Twelve of these form the toothed rim of a sprocket that drives a linked track. Datum: the axle, and the plane midway between two carrier plates.

- Plates: 6.4 mm apart, 3.2 mm thick, twelve-sided, 44.5 mm from axle to flat. Each flat has a notch 20 mm wide with its floor at 40.9 mm. An M2 screw passes at 34.3 mm. The piece also keeps the plates apart.
- Link: its pins lie on a line 50.8 mm from the axle. A cross bar, parallel to the axle, has its crest at 47.26 mm, 1.4 mm wide; it widens to 3.6 mm at the link's floor, 53.9 mm out. Ribs leave 2.1 mm free on each side of the middle plane.
- Links may arrive 1.3 mm off centre and must be guided in.
- Push on the bar: 31 N at stall.
- It runs dry.
- 24,000 a year.

At 24,000 a year a mould pays, and nylon (PA6) stands dry rubbing. The piece is the same on both sides of its middle plane, so the mould parts there, with 1 degree of draft each way.

- Two teeth straddle the cross bar, so it drives both ways. The groove opens from 2.2 mm at its floor to 5.8 mm at the tips, to let the bar swing in. Its floor is 0.05 mm short of the bar's crest.
- The teeth narrow from 4.0 to 1.4 mm across. At the tip that leaves 1.4 mm to each rib, enough to catch a link 1.3 mm off.
- With 31 N at the tip, the most loaded section lies 2.5 mm below it. It measures 2.4 x 4.3 mm and sees about 11 MPa.
- Lips 3.2 mm deep fill the plates' notches with 0.21 to 0.26 mm of play on each side (0.15 mm at the middle plane, and the draft adds the rest) and carry the push, so the screw only holds.
- A 6 mm boss, 6.4 mm long, spaces the plates; a thin web joins it to the rim.

CAD program (build123d, mm):

```python
"""Segment."""

import functools
import math
from build123d import *

PITCH = 27.2
TEETH = 12
BAR_TOP = 3.5
TOOTH_ANGLE = 360 / TEETH
PITCH_APOTHEM = PITCH / 2 / math.tan(math.radians(TOOTH_ANGLE / 2))
PANEL_T = 3.2  # 1/8 inch polycarbonate, for panels and sprocket plates
PLATE_GAP = 6.4
PLATE_APOTHEM = 44.5
NOTCH_L, NOTCH_DEPTH = 20.0, 3.6
NOTCH_PLAY = 0.15
RIM_SCREW_R = 34.3
SEGMENT_HOLE = 2.2
TOOTH_TIP = 52.2
SADDLE = PITCH_APOTHEM - BAR_TOP - 0.05  # between the two teeth, where the cross bar rests
TOOTH_FOOT, TOOTH_CREST = (1.1, 7.0), (2.9, 6.0)  # its two flanks, from the segment's middle
TOOTH_W, TOOTH_TIP_W, TOOTH_WAIST = 4.0, 1.4, 45.5  # from this radius its sides taper, and steer a link that comes in off centre
SEGMENT_BOSS_D = 6.0
SEGMENT_WEB_T, SEGMENT_WEB_L = 2.6, 15.0
SEGMENT_DRAFT = 1


def tan(degrees):
    return math.tan(math.radians(degrees))


@functools.cache
def make_segment():
    """One side of the sprocket: x is the radius. Two teeth straddle a link's cross bar; the lips lie in the plates' notches."""
    root = PLATE_APOTHEM - NOTCH_DEPTH + NOTCH_PLAY
    side = lambda r: r * tan(TOOTH_ANGLE / 2) - NOTCH_PLAY
    with BuildPart() as segment:
        with BuildSketch():
            Polygon((root, -side(root)), (PLATE_APOTHEM, -side(PLATE_APOTHEM)), (PLATE_APOTHEM, side(PLATE_APOTHEM)), (root, side(root)), align=None)
            with Locations((RIM_SCREW_R, 0)):
                Circle(SEGMENT_BOSS_D / 2)
        extrude(amount=PLATE_GAP / 2, taper=SEGMENT_DRAFT)
        with BuildSketch():
            with Locations(((root + PLATE_APOTHEM) / 2, 0)):
                Rectangle(PLATE_APOTHEM - root, NOTCH_L - 2 * NOTCH_PLAY)
        extrude(amount=PLATE_GAP / 2 + PANEL_T, taper=SEGMENT_DRAFT)
        with BuildSketch():
            Polygon((RIM_SCREW_R, -2), (root + 1, -SEGMENT_WEB_L / 2), (root + 1, SEGMENT_WEB_L / 2), (RIM_SCREW_R, 2), align=None)
        extrude(amount=SEGMENT_WEB_T / 2, taper=SEGMENT_DRAFT)
        with BuildSketch() as teeth:
            under = PLATE_APOTHEM - 1
            Polygon((under, 0), (SADDLE, 0), (SADDLE, TOOTH_FOOT[0]), (TOOTH_TIP, TOOTH_CREST[0]), (TOOTH_TIP, TOOTH_CREST[1]), (under, TOOTH_FOOT[1]), align=None)
            fillet(teeth.vertices().group_by(Axis.X)[-1], 0.6)
            mirror(about=Plane.XZ)
        extrude(amount=TOOTH_W / 2, taper=SEGMENT_DRAFT)
        with BuildSketch(Plane.XZ):
            Polygon((TOOTH_WAIST, TOOTH_W / 2), (TOOTH_TIP, TOOTH_TIP_W / 2), (TOOTH_TIP + 1, TOOTH_TIP_W / 2), (TOOTH_TIP + 1, TOOTH_W), (TOOTH_WAIST, TOOTH_W), align=None)
        extrude(amount=NOTCH_L / 2, both=True, mode=Mode.SUBTRACT)
        mirror(about=Plane.XY)
        with Locations((RIM_SCREW_R, 0)):
            Cylinder(SEGMENT_HOLE / 2, PLATE_GAP, mode=Mode.SUBTRACT)
    return segment.part


result = make_segment()
```
